At the back of a mobile robot, this cover closes an opening in the painted steel body and carries the block that meets the charging station. The opening is 200 × 90 mm with 6 mm corners. Behind it a ledge lies 1.5 mm below the outer surface, leaves 172 × 62 mm clear, and has M3 threads at ±93 and ±38 mm from the centre. The contact block sits outside, centred. It has M4 threads at ±20 and ±10 mm, open to the rear, and two 18 mm bosses at ±55 mm that pass inward. The station presses on it with 40 N. People touch the edges, and the cover should look flush with the body. One per robot makes 150 a year.

A flat plate does the whole job, so this is a laser-cut blank of 1.5 mm DC01 sheet, which brings its face level with the body. It measures 198.4 × 88.4 mm with 5.2 mm corners, leaving an even 0.8 mm gap for paint and fitting.

Four 3.4 mm holes take the screws into the ledge. Four 4.5 mm holes let the block be screwed on from behind, so its fixings are hidden and it can be fitted on the bench. Two 20 mm holes clear the bosses by 1 mm all round.

Under 40 N across the 62 mm clear height, with 132 mm of width left beside the large holes, the sheet sees about 13 MPa. The blank is small enough to tumble, which breaks its edges before powder coating.

The part in FreeCAD (millimetres):

```python
"""Charging panel. y is the height above the ground, so the opening's centre is at (0, 120); the inner face lies on z = 0."""

import FreeCAD as App
import Part
from FreeCAD import Vector

SKIN = 1.5
SEAM = 0.8
CHARGE_Z = 120
CHARGE_PITCH = 110
CHARGE_PANEL = (200, 90)
CHARGE_SCREWS = [(y, CHARGE_Z + z) for y in (-93, 93) for z in (-38, 38)]
CHARGE_FIX = [(y, CHARGE_Z + z) for y in (-20, 20) for z in (-10, 10)]
CLEAR = {2.5: 2.9, 3: 3.4, 4: 4.5, 5: 5.5, 6: 6.6, 8: 9, 10: 11}


def pierce(shape, spots, d):
    """Round holes through the panel."""
    return shape.cut([Part.makeCylinder(d / 2, SKIN + 2, Vector(x, y, -1)) for x, y in spots])


width = CHARGE_PANEL[0] - 2 * SEAM
height = CHARGE_PANEL[1] - 2 * SEAM
panel = Part.makeBox(width, height, SKIN, Vector(-width / 2, CHARGE_Z - height / 2, 0))
corners = [e for e in panel.Edges if abs(e.CenterOfMass.z - SKIN / 2) < 1e-4]
panel = panel.makeFillet(6 - SEAM, corners)
panel = pierce(panel, CHARGE_SCREWS, CLEAR[3])
panel = pierce(panel, CHARGE_FIX, CLEAR[4])
panel = pierce(panel, [(k * CHARGE_PITCH / 2, CHARGE_Z) for k in (-1, 1)], 20)

result = panel
Part.show(result)
```
